Where the aileron begins, a drone's outer wing needs a rib. It joins the skins to the carbon tubes that plug into the inner wing, and carries the aileron's inner bearing. Two per aircraft, 200 a year.

Positions are (y aft, z up from the chord plane), in mm.

- The chord runs from y 57 to 379 and the section is 12.5% thick; the profile is supplied. The skins are 1 mm ASA.
- The main tube, 29.9 mm, is at (155, 9); the rear pin, 11.8 mm, at (285, 7).
- The aileron's bush, 5.5 mm outside, is at (323, 4.5).
- Servo leads pass near (220, 9).
- Six 1 mm stringers cross, four under the top skin and two over the bottom. A 5 mm tube runs behind the leading edge.
- The outer wing lifts 160 N in a 2 g turn, and part of that enters the tubes here.
- From -10 °C to 60 °C in the sun.

The skins are ASA, and over 70 K they move far more than plywood or aluminium would. A rib of the same ASA grows with them and doesn't shear its bond lines. Flat 2 mm sheet, cut by laser, gives profile and all holes in one pass.

The main tube nearly fills the section. Its 30.1 mm hole leaves about 4 mm above and below, so nothing else is cut there. The rear pin's hole is 12 mm. Together the two holes also take the panel's twist.

A 60 x 16 slot between them passes the leads, and a second slot, 14 mm high, lightens the nose. Half-lap notches receive the stringers and set the rib's station. A slot open to the front takes the leading-edge tube.

The rib runs on past the hinge line to 20 mm from the trailing edge. That puts solid web round the 5.8 mm hole for the bush, and closes the wing beside the aileron.

The part in build123d (millimetres):

```python
"""Aileron rib."""

import math
from typing import NamedTuple
from build123d import *

GLUE = 0.17  # bond line between a skin and what lies inside it
BEAD = 0.4  # the same under the two heavier wing skins
SEAM = 0.3  # gap at a field joint or hatch
PLAY = 0.2  # of a tube or tab in a laser-cut or printed hole


class Planform(NamedTuple):
    lead: float  # y of the leading edge on the centreline
    lead_sweep: float
    trail: float
    trail_sweep: float
    thick: float  # of the chord
    camber: float
    hinge_z: float  # hinge line over the chord plane
    flap: tuple  # span of the control surface
    link: float  # station of its pushrod


ROOT = 145
SPLIT = 1030
TIP = 1880
TAIL_ROOT = 92
TAIL_TIP = 500
FACE_RIB = 4  # thickness of the ribs at the field joints
WING = Planform(5, 0.048, 452, -0.067, 0.125, 0.03, 4.5, (1090, TIP), 1420)
TAIL = Planform(948, 0.24, 1266, 0.066, 0.12, 0, 0, (TAIL_ROOT + FACE_RIB, TAIL_TIP), 218)
SKIN = 1
TIP_SPIGOT = 8
SPAR = (155, 9)
REAR_SPAR = (285, 7)
WIRE_WAY = (220, 9)
INNER_RIBS, OUTER_RIBS, TAIL_RIBS = (300, 460, 850), (1270, 1690), (150, 350)
RIB = 2
TAIL_RIB = 3
STRINGER_T = 1
RIB_RIM = 6
INNER_STRINGERS = {0.125: (10, 6), **dict.fromkeys((0.26, 0.36, 0.47, 0.585), (12, 9)), **dict.fromkeys((0.69, 0.8, -0.245, -0.385, -0.6, -0.8), (10, 6))}
OUTER_STRINGERS = {**dict.fromkeys((0.2, 0.37, 0.5, 0.62), (8, 5)), **dict.fromkeys((-0.23, -0.39), (6, 4))}
STRINGER_GAP, STRINGER_BEAD = 0.19, 0.46  # bond line under a light and under a heavier skin
MID_HINGE = sum(WING.flap) / 2
LATCH_POCKET = 25
OUTER_JOINER, OUTER_PIN = (29.9, 27, 450), (11.8, 10, 150)
NOSE_TUBES = {"Inner nose tube": (8, 7, 5.4, 0.7), "Outer nose tube": (5, 4, 3.95, -0.38), "Tail nose tube": (4, 3, 3.23, 0)}
FLAP_CHORD = 56
HINGE_LUG = 5.5
BUSH_HOLE = 5.8
ROD_PROUD = 4
KEEPER_TAB = (8, 2)
KEEPER_PILOT = 1.7


def curve(point, start, end, steps):
    """A spline through point(t), with its true direction at both ends."""
    step, near = (end - start) / steps, (end - start) * 1e-5
    ways = [(point(start + near) - point(start)) * (step / near), (point(end) - point(end - near)) * (step / near)]
    return Edge.make_spline([point(start + k * step) for k in range(steps + 1)], ways, parameters=list(range(steps + 1)), scale=False)


def closed(*parts):
    """A wire through edges and points, with straight lines where they don't meet."""
    ends = [(p.start_point(), p.end_point()) if isinstance(p, Edge) else (Vector(p), Vector(p)) for p in parts]
    edges = []
    for part, (_, end), (start, _) in zip(parts, ends, ends[1:] + ends[:1]):
        edges += [part] if isinstance(part, Edge) else []
        edges += [Edge.make_line(end, start)] if (start - end).length > 1e-5 else []
    return Wire(edges)


def rounded(corners, radius):
    with BuildSketch() as outline:
        Polygon(*corners, align=None)
        fillet(outline.vertices(), radius)
    return outline.sketch.face() if outline.sketch.face().normal_at().Z > 0 else -outline.sketch.face()


def flat(wire):
    face = Face(wire)
    return face if face.normal_at().Z > 0 else -face


def foil(plan, chord, u, inset=0):
    """A point (aft, up) of the section: u is 0 at the nose, 1 and -1 at the upper and lower trailing edge."""
    def outer(u):
        s = u * u
        half = 5 * plan.thick * (0.2969 * abs(u) - 0.126 * s - 0.3516 * s**2 + 0.2843 * s**3 - 0.1036 * s**4)
        return Vector(chord * s, chord * 4.8 * plan.camber * s * (1 - s) * (1 - 0.35 * s) + math.copysign(chord * half + SKIN * s, u))

    way = (outer(u + 1e-6) - outer(u - 1e-6)).normalized()
    return outer(u) + Vector(way.Y, -way.X) * inset


def lead(plan, x):
    return plan.lead + plan.lead_sweep * x


def chord(plan, x):
    return plan.trail + plan.trail_sweep * x - lead(plan, x)


def hinge_y(plan, x):
    return lead(plan, x) + chord(plan, x) - FLAP_CHORD


def foil_point(plan, x, u, inset=0):
    p = foil(plan, chord(plan, x), u, inset)
    return Vector(x, lead(plan, x) + p.X, p.Y)


def foil_u(plan, x, y):
    return math.sqrt((y - lead(plan, x)) / chord(plan, x))


def foil_z(plan, x, y, side, inset=0):
    u = foil_u(plan, x, y)
    return foil_point(plan, x, side * foil_u(plan, x, 2 * y - foil_point(plan, x, side * u, inset).Y), inset).Z


def heavy_side(plan, x):
    """The heavier skin lies under the inner wing and over the outer one; the tail has none."""
    return (plan is WING) * (1 if x > SPLIT else -1)


def rib_outline(plan, x, thick, end=None, wall=0):
    """A rib from x outward, in (y, z), up to y = end or to where it gets too thin."""
    x += thick
    end = end or lead(plan, x) + chord(plan, x) - 20
    heavy = heavy_side(plan, x)

    def point(u):
        inset = SKIN + GLUE + wall + abs(heavy) * (BEAD - GLUE) * math.exp(-((min(u * heavy, 0) / 0.1) ** 2))
        return Vector(*tuple(foil_point(plan, x, u, inset))[1:])

    under, over = (side * foil_u(plan, x, 2 * end - point(side * foil_u(plan, x, end)).X) for side in (-1, 1))
    return flat(closed(curve(point, under, 0, 14), curve(point, 0, over, 14)))


def first_face(plan):
    """Of the panel that carries a control surface."""
    return SPLIT if plan is WING else TAIL_ROOT + SEAM


def keeper_spot(plan, share=0):
    """On that face, in (y, z): the hinge rod (0), its keeper's screw (1), or between them."""
    return hinge_y(plan, first_face(plan) - ROD_PROUD / 2) - share * KEEPER_TAB[0], plan.hinge_z


class Stringer(NamedTuple):
    start: float
    end: float
    share: float  # of the chord; negative under the bottom skin
    deep: tuple

    @property
    def gap(self):
        return STRINGER_BEAD if self.share * heavy_side(WING, self.start) > 0 else STRINGER_GAP

    def point(self, x, sunk=0, gap=None):
        """On its middle plane, sunk by a share of its depth."""
        deep = self.deep[0] + (self.deep[1] - self.deep[0]) * (x - self.start) / (self.end - self.start)
        return foil_point(WING, x, math.copysign(math.sqrt(abs(self.share)), self.share), SKIN + (gap or self.gap) + sunk * deep)

    @property
    def outward(self):
        return (self.point(self.start) - self.point(self.start, 1)).normalized()

    @property
    def place(self):
        along = self.point(self.end) - self.point(self.start)
        return Plane(self.point(self.start), x_dir=along, z_dir=along.cross(self.outward)).location


INNER_SPAN, OUTER_SPAN, TAIL_SPAN = ((start + FACE_RIB + PLAY, end - PLAY) for start, end in ((ROOT, SPLIT - FACE_RIB), (SPLIT, TIP - TIP_SPIGOT), (TAIL_ROOT + SEAM, TAIL_TIP - TIP_SPIGOT)))
STRINGERS = {f"{panel} stringer {'ABCDEFGHJKL'[k]}": Stringer(*span, share, deep)
             for panel, span, shares in (("Inner", INNER_SPAN, INNER_STRINGERS), ("Outer", OUTER_SPAN, OUTER_STRINGERS)) for k, (share, deep) in enumerate(shares.items())}
NOSE_SPANS = dict(zip(NOSE_TUBES, ((WING, *INNER_SPAN), (WING, *OUTER_SPAN), (TAIL, *TAIL_SPAN))))


def laps(x, thick):
    """The notches, in (y, z), of a rib that the stringers cross."""
    def notch(stringer):
        floor, out = (Vector(v.Y, v.Z) for v in (stringer.point(x + thick / 2, 0.5), stringer.outward))
        floor, across = floor - out * PLAY / 4, Vector(out.Y, -out.X) * (STRINGER_T / 2 + PLAY)
        return flat(closed(floor - across, floor + across, floor + across + out * 8, floor - across + out * 8))

    return [notch(stringer) for stringer in STRINGERS.values() if stringer.start < x < stringer.end]


def nose_centre(name, x):
    """The axis of the tube that backs a leading edge."""
    aft, up = NOSE_TUBES[name][2:]
    return Vector(x, lead(NOSE_SPANS[name][0], x) + aft, up)


def rib_window(plan, x, start, end):
    """A window between two stations, which leaves a rim under both skins."""
    corners = [(y, foil_z(plan, x, y, side, SKIN + RIB_RIM)) for side, y in ((-1, start), (-1, end), (1, end), (1, start))]
    return rounded(corners, min(corners[3][1] - corners[0][1], corners[2][1] - corners[1][1], 16) / 3)


def rib(plan, x, thick, holes, end=None, slots=(), plug=None, latches=(), hinged=False, windows=(), keeper=False):
    with BuildPart() as web:
        with BuildSketch():
            add(rib_outline(plan, x, thick, end))
            for span in windows:
                add(rib_window(plan, x, *span), mode=Mode.SUBTRACT)
            if keeper:
                with Locations(keeper_spot(plan, 1)):
                    Circle(KEEPER_PILOT / 2, mode=Mode.SUBTRACT)
            for notch in laps(x, thick) * (plan is WING):
                add(notch, mode=Mode.SUBTRACT)
            for name, (panel, start, stop) in NOSE_SPANS.items():
                if panel is plan and start < x < stop:
                    centre, d = nose_centre(name, x + thick), NOSE_TUBES[name][0] + PLAY
                    with Locations((centre.Y - 5, centre.Z)):
                        SlotCenterToCenter(10, d, mode=Mode.SUBTRACT)
            line = (hinge_y(plan, x + thick / 2), plan.hinge_z)
            if hinged and end:
                with Locations((line[0] - 10, line[1])):
                    SlotOverall(20 + 2 * HINGE_LUG, 2 * HINGE_LUG)
            for spot, d in [*holes, *[(line, BUSH_HOLE - PLAY)] * hinged]:
                with Locations(spot):
                    Circle((d + PLAY) / 2, mode=Mode.SUBTRACT)
            for spot, (long, high) in slots:
                with Locations(spot):
                    SlotOverall(long, high, mode=Mode.SUBTRACT)
            if plug:
                with Locations(plug[0]):
                    Rectangle(plug[1][0] + PLAY, plug[1][1] + PLAY, mode=Mode.SUBTRACT)
            for place in latches:
                spots = [(place * Pos(0, y * LATCH_POCKET / 2, z)).position for y, z in ((-1, -PLAY), (1, -PLAY), (1, 20), (-1, 20))]
                add(flat(closed(*((p.Y, p.Z) for p in spots))), mode=Mode.SUBTRACT)
        extrude(amount=thick / 2, both=True)
    return web.part


OUTER_PINS = [(SPAR, OUTER_JOINER[0]), (REAR_SPAR, OUTER_PIN[0])]
RIB_X = {  # inner face and thickness; root and split rib stand out of their skins, and bear on the flank's face and the end rib
    "Root rib": (ROOT, FACE_RIB), "Inner rib A": (INNER_RIBS[0], RIB), "Inner rib B": (INNER_RIBS[1], RIB), "Inner rib C": (INNER_RIBS[2], RIB),
    "End rib": (SPLIT - FACE_RIB, FACE_RIB), "Split rib": (SPLIT, FACE_RIB), "Aileron rib": (WING.flap[0] - RIB, RIB), "Outer rib A": (OUTER_RIBS[0], RIB),
    "Hinge rib": (MID_HINGE - RIB / 2, RIB), "Outer rib B": (OUTER_RIBS[1], RIB),
    "Tail root rib": (first_face(TAIL), FACE_RIB), "Tail rib A": (TAIL_RIBS[0], TAIL_RIB), "Tail rib B": (TAIL_RIBS[1], TAIL_RIB)}


def nose_slot(plan, x, spar, high):
    """Lightens a rib ahead of its spar."""
    start, end = lead(plan, x) + 22, spar[0] - 26
    return ((start + end) / 2, spar[1] - 3), (end - start, high)


result = rib(WING, *RIB_X['Aileron rib'], OUTER_PINS, slots=[(WIRE_WAY, (60, 16)), nose_slot(WING, RIB_X['Aileron rib'][0], SPAR, 14)], hinged=True)
```
